In a powered exoskeleton joint, the reducer's flexible cup must drive the leg's link through one rotating part that also sits in the output bearing.

Heights are from the floor of the link's pocket.
- Link: pocket Ø60.03, 12 deep; ten M4 screws on a 45 circle from below, reaching 5 in.
- Bearing inner ring: bore 60, from 12 to 20. The link's rim clamps it from below. Above it lies a 0.2 shim, 60 × 65, to be nipped by 0.03.
- Cup: Ø50.4 outside. Its boss, Ø32, has its underside at 7, over a 0.15 friction shim. Eight M3 screws on a 24 circle come from above. A Ø15.97 spigot centres it and reaches down to 3.
- The cup's thin floor flexes and must touch nothing.
- Above 20, stay within Ø70 and below 28.
- Torque 82 N m peak, tilting moment 89 N m. 400 a year.

Everything here is concentric, so the hub is a turned cup of 7075 with drilled and tapped holes.

Outside it measures 60.01 mm, a light press in the bearing. A 65 mm collar has its shoulder at 20.17 mm, so ring and shim are nipped by 0.03 mm when the link closes. Inside, a 53 mm bore leaves 1.3 mm round the flexing cup and a wall of 3.5 mm.

The floor is 6.85 mm thick, for the threads. Peak torque loads each M4 with 82/(0.0225 × 10) = 364 N. On the smaller circle each M3 would take 82/(0.012 × 8) = 854 N, which is why the cup grips through a friction shim. A 16 mm bore takes the centring spigot. Between 32 and 52 mm diameter the floor is 0.85 mm lower, so the cup's thin floor stays free.

CAD program (build123d, mm):

```python
"""Output hub. The floor of the link's pocket is at z = -9, and z runs up."""

import math
from build123d import *

LEAD = 0.4  # lead-in of seats and spigots
PRESS = 0.01
RING_D = 60
RING_Z = (3, 11)
RING_SHIM, RING_NIP = 0.2, 0.03  # a shim on each ring, chosen at assembly: the screws nip the ring this much before the faces that carry the torque close
SEAL_D = 65
CUP_Z = -2
CUP_BOSS = 32
CUP_BORE = 16
CUP_PCD = 24
CUP_N = 8
HUB_Z, HUB_BORE, HUB_FLOOR = (-9, 13), 53, -3  # output hub
GRIP_T = 0.15
DISC_PCD = 45
DISC_N = 10
CUT = Mode.SUBTRACT


def polar(r, angle, centre=(0, 0)):
    return centre[0] + r * math.cos(math.radians(angle)), centre[1] + r * math.sin(math.radians(angle))


def bolt_circle(pcd, n, start=0, centre=(0, 0)):
    return [polar(pcd / 2, start + 360 * k / n, centre) for k in range(n)]


def disc(d, at=(0, 0)):
    return Face(Wire.make_circle(d / 2)).moved(Location(at))


def slab(faces, z0, z1, mode=Mode.ADD, on=Plane.XY):
    """Extrudes a face, or several, between two levels."""
    extrude([on.offset(z0).from_local_coords(f) for f in (faces if isinstance(faces, list) else [faces])], amount=z1 - z0, dir=on.z_dir, mode=mode)


def holes(points, d, z0, z1, on=Plane.XY):
    slab([disc(d, p) for p in points], z0, z1, CUT, on)


def revolved(profile):
    """The solid of a profile of (diameter, z) about z."""
    return Solid.revolve(Face(Wire.make_polygon([(d / 2, 0, z) for d, z in profile])), 360, Axis.Z)


def turned(profile, mode=Mode.ADD, at=((0, 0),)):
    """Revolves a profile at each of the points."""
    add([revolved(profile).moved(Pos(*p)) for p in at], mode=mode)


CUP_SCREWS = bolt_circle(CUP_PCD, CUP_N)
DISC_SCREWS = bolt_circle(DISC_PCD, DISC_N, 18)
RING_SEAT = RING_Z[1] + RING_SHIM - RING_NIP  # the hub's shoulder over ring and shim
HUB_SEAT = CUP_Z - GRIP_T
OUTPUT_HUB = [(CUP_BORE, HUB_Z[0]), (RING_D - 2 * LEAD, HUB_Z[0]), (RING_D + PRESS, HUB_Z[0] + LEAD), (RING_D + PRESS, RING_SEAT), (SEAL_D, RING_SEAT), (SEAL_D, HUB_Z[1]),
              (HUB_BORE + 2 * LEAD, HUB_Z[1]), (HUB_BORE, HUB_Z[1] - LEAD), (HUB_BORE, HUB_SEAT), (CUP_BORE + 2 * LEAD, HUB_SEAT), (CUP_BORE, HUB_SEAT - LEAD)]

with BuildPart() as hub:
    turned(OUTPUT_HUB)
    turned([(CUP_BOSS, HUB_FLOOR), (HUB_BORE - 1, HUB_FLOOR), (HUB_BORE - 1, HUB_SEAT), (CUP_BOSS, HUB_SEAT)], CUT)  # room for the cup's diaphragm
    holes(CUP_SCREWS, 3, HUB_Z[0], HUB_SEAT)
    holes(DISC_SCREWS, 4, HUB_Z[0], HUB_FLOOR)

result = hub.part
```
